- Keeps dust and dropped screws off the screw and guide of a linear stage while the carriage runs beneath.
- Datum: bed z = 0, motor end y = 0, centreline x = 0.
- Rests at z = 62 on two blocks, each 60 mm wide: y = 0 to 74 and y = 376 to 388. M4 threads at x = ±25, y = 66 and 382.
- End plates stand at y = 0 and 388 and must not be touched.
- Between the blocks the carriage passes below. Its round back has radius 22.5 about z = 42; its arms reach z = 57.5 and pass out over the bed's side walls, which stand 61 mm apart inside and end at z = 48.5.
- The carriage's wings rise on both sides, 64 mm apart inside. They carry a load plate at z = 70.
- No load but a hand or a falling tool.
- Dry air. 1,500 a year.

The cover must span 302 mm between its supports in a narrow space above and below. A 6063-T6 extrusion gives it a folded shape that stays stiff at 2 mm thickness. It is sawn, notched, drilled and anodised.

The middle rises into a crown, 1.5 mm thick. Its underside at z = 65.5 clears the carriage's back by 1 mm, and its top at z = 67 leaves 3 mm below the load plate. At 62 mm wide, the cover has 1 mm to each wing.

Lips turn down at both edges to z = 59. They stiffen the section, narrow the side openings and stay at least 1.5 mm above the carriage's arms. Only 58.4 mm lies between them, so they are cut away over the 60 mm blocks, for 79.7 mm at the motor end and 12.2 mm at the far end.

Below the lips, each side stays open for the arms, 10.5 mm high down to the bed's walls. The cover stops what falls from above; dust blown in from the side, or a screw that bounces off a wall, can still reach the screw and guide. So the cover alone misses the first need. A brush strip must be added along each side between the blocks, glued inside the bed's wall a few millimetres below its top, where the carriage's body leaves 5.5 mm. Its bristles reach up to the lip and bend under the arms as they pass.

The part in CadQuery (millimetres):

```python
"""Cover."""

import cadquery as cq

CLEAR = {3: 3.4, 4: 4.5, 5: 5.5}
end_play = 0.3  # base and cover stop short of both end plates, which seat on housing and end block alone
base_w = 75
base_len = 388
deck_z = 62
cover_screw_x, cover_screw_y = 25, 66
end_block_t = 12
cover_w, cover_t, cover_r = 62, 2, 2
crown_w, crown_foot_w, crown_z, crown_t = 35, 41.5, 67, 1.5
vault_w, vault_foot_w = 33.5, 41  # under the crown
lip_t, lip_z = 1.8, 59
front_notch, rear_notch = 80, 12.5


def pairs(*points):
    """Each point and its mirror image in x."""
    return [(side * x, other) for x, other in points for side in (-1, 1)]


cover_holes = pairs((cover_screw_x, cover_screw_y), (cover_screw_x, base_len - end_block_t / 2))


def symmetric(half):
    """A section from the corners (x, z, radius) of its right half, listed from the middle of the underside round to the middle of the top."""
    return half + [(-x, z, r) for x, z, r in reversed(half)]


def cover_section():
    side = cover_w / 2
    return symmetric([
        (vault_w / 2, crown_z - crown_t, 1), (vault_foot_w / 2, deck_z, 1), (side - lip_t, deck_z, 0.5), (side - lip_t, lip_z, 0.5),
        (side, lip_z, 0.5), (side, deck_z + cover_t, cover_r), (crown_foot_w / 2, deck_z + cover_t, 0.5), (crown_w / 2, crown_z, 2),
    ])


section = cover_section()
cover = (
    cq.Workplane("XZ", origin=(0, end_play, 0))
    .polyline([(x, z) for x, z, _ in section])
    .close()
    .extrude(-(base_len - 2 * end_play))
)
for radius in sorted({r for _, _, r in section}):
    corners = [
        cover.edges("|Y").edges(cq.selectors.NearestToPointSelector((x, base_len / 2, z))).val()
        for x, z, r in section
        if r == radius
    ]
    cover = cover.newObject(corners).fillet(radius)

for start, length in ((0, front_notch), (base_len - rear_notch, rear_notch)):  # the lips stop short of housing and end block
    notch = cq.Workplane("XY").box(base_w, length, deck_z - lip_z, centered=(True, False, False))
    cover = cover.cut(notch.translate((0, start, lip_z)))

cover = (
    cover.copyWorkplane(cq.Workplane("XY", origin=(0, 0, deck_z + cover_t)))
    .pushPoints(cover_holes)
    .hole(CLEAR[4])
)

result = cover
```
